An operator's stop station is to be mounted on a steel post behind a moving theatre floor, and I need the piece between them. The post is 50 mm square and upright. The station's centre lies on the post's centreline, 1,080 mm above the slab; the post goes on to 1,200 mm. Its housing is 70 mm wide and 180 mm high, with one screw ear each side, 45 mm from the centreline at mid-height. The ears are 8 mm thick, reach 56 mm from the centreline and take M6 × 16 screws from the front. People will hit the button hard. One a year, indoors.

The ears sit 20 mm outside the post's sides, so the station cannot be screwed to the post itself. A flat plate welded to the post's face bridges the difference.

I cut it from S355, 120 × 200 × 10 mm. That backs the whole housing, with 10 mm to spare above and below and about 4 mm beyond each ear, so a blow on the button presses on steel and not on the ears alone.

Two M6 holes are tapped 45 mm either side of the middle. An M6 × 16 screw through an 8 mm ear enters the plate by 8 mm, so it holds without a nut and does not come out behind. The corners have a 10 mm radius, since people reach for this in a hurry.

The model, in CadQuery:

```python
"""Stand head, drawn lying flat: Y runs up the post, and the origin is the plate's middle, 1,080 mm above the slab."""

import cadquery as cq

LIGHT = 10
EAR = 10
STAND_HEAD = (120, 200)
STATION = (70, 180, 65)
STATION_EARS = [(side * (STATION[0] / 2 + EAR), 0) for side in (-1, 1)]
thickness = LIGHT
holes = {6: STATION_EARS}
radius = 10

part = cq.Workplane("XY").box(*STAND_HEAD, thickness).edges("|Z").fillet(radius)
for diameter, places in holes.items():
    part = (
        part.faces(">Z")
        .workplane(origin=(0, 0, 0))
        .pushPoints(places)
        .hole(diameter)
    )

result = part
```
